At the rear of the drone's landing gear a tie tube runs across between two legs. This piece joins one end of the tube to its leg.

Datum: where the two axes meet, with z up the leg and y square to both tubes. The leg is 25.4 mm in diameter with a 1.5 mm wall. Its upper end is open during assembly, and it has a 4.2 mm hole through it along y at the datum. The tie tube is 15.875 mm outside with a 1.2 mm wall. It leaves at 82.7° to the leg's upward axis, starts 17.5 mm from the datum, and has a 4.2 mm hole along y at 30 mm.

A hard landing puts up to 300 N along the tie. The gear stands in wet crops and mud. We use 40,000 a year.

The odd angle and two round fits would be costly to machine, so I mould the piece in PA6-GF30. It needs no protection from mud.

A closed collar slides down the leg from its open end. It is 30 mm long and 32 mm outside, with about 3 mm of wall. Its bore starts at 25.5 mm and widens slightly so that the mould's slide can leave.

On the tie's side, a 13.3 mm spigot reaches 26.5 mm into the tube, whose bore is 13.5 mm. Being inside, it adds nothing that could catch crops. A solid spigot would sink as it cooled, so flutes from both sides leave a 3.6 mm web.

M4 bolts pass through both joints, in 4.2 mm holes drilled after moulding. At 300 N, the tie's bolt bears on the web with 300 / (4 x 3.6) = 21 MPa, which glass-filled nylon can carry.

The model, in CadQuery:

```python
"""Leg tee. A collar on the leg, with a fluted spigot inside the crossbar."""

import math
import cadquery as cq

ARM_Z = 480
BEAM_H = 50
BEAM_BOTTOM = ARM_Z - BEAM_H / 2
LEG_D = 25.4
LEG_X, LEG_Y, SKID_X, SKID_Y = 169, 267, 227, 352
HOOP_DROP = math.hypot(SKID_X - LEG_X, BEAM_BOTTOM - LEG_D / 2)
HOOP_LEAN = math.asin((SKID_X - LEG_X) / HOOP_DROP)
LEG_RAKE = math.atan((SKID_Y - LEG_Y) / HOOP_DROP)
BAR_D, BAR_WALL, BAR_SEAT, BAR_BOLT = 15.875, 1.2, 17.5, 30  # rear crossbar
TEE_BAR = 90 - math.degrees(math.asin(math.sin(HOOP_LEAN) * math.cos(LEG_RAKE)))  # turn about y

TEE_R = 16
TEE_HOLE_D = 4.2

# The spigot, upright along z
flute_start, flute_end = BAR_SEAT - 0.4, 41
flute = (
    cq.Workplane("XZ", origin=(0, -1.8, (flute_start + flute_end) / 2))
    .placeSketch(cq.Sketch().rect(6.4, flute_end - flute_start).vertices().fillet(1))
    .extrude(8 - 1.8, taper=-1)
)
bolt_hole = (
    cq.Workplane("XZ", origin=(0, 0, BAR_BOLT))
    .circle(TEE_HOLE_D / 2)
    .extrude(BAR_D, both=True)
)
spigot = (
    cq.Workplane("XY")
    .circle((BAR_D - 2 * BAR_WALL - 0.2) / 2)
    .extrude(44)
    .cut(flute)
    .cut(flute.mirror("XZ"))
    .cut(bolt_hole)
    .rotate((0, 0, 0), (0, 1, 0), TEE_BAR)
)

# The collar, with a drafted bore for the leg
bore_r = (LEG_D + 0.1) / 2
leg_bore = cq.Workplane(
    obj=cq.Solid.makeCone(
        bore_r, bore_r + 30 * math.tan(math.radians(0.55)), 30, pnt=cq.Vector(0, 0, -15)
    )
)
leg_hole = cq.Workplane("XZ").circle(TEE_HOLE_D / 2).extrude(TEE_R + 1, both=True)

result = (
    cq.Workplane("XY")
    .circle(TEE_R)
    .extrude(15, both=True)
    .union(spigot)
    .cut(leg_bore)
    .cut(leg_hole)
)
```
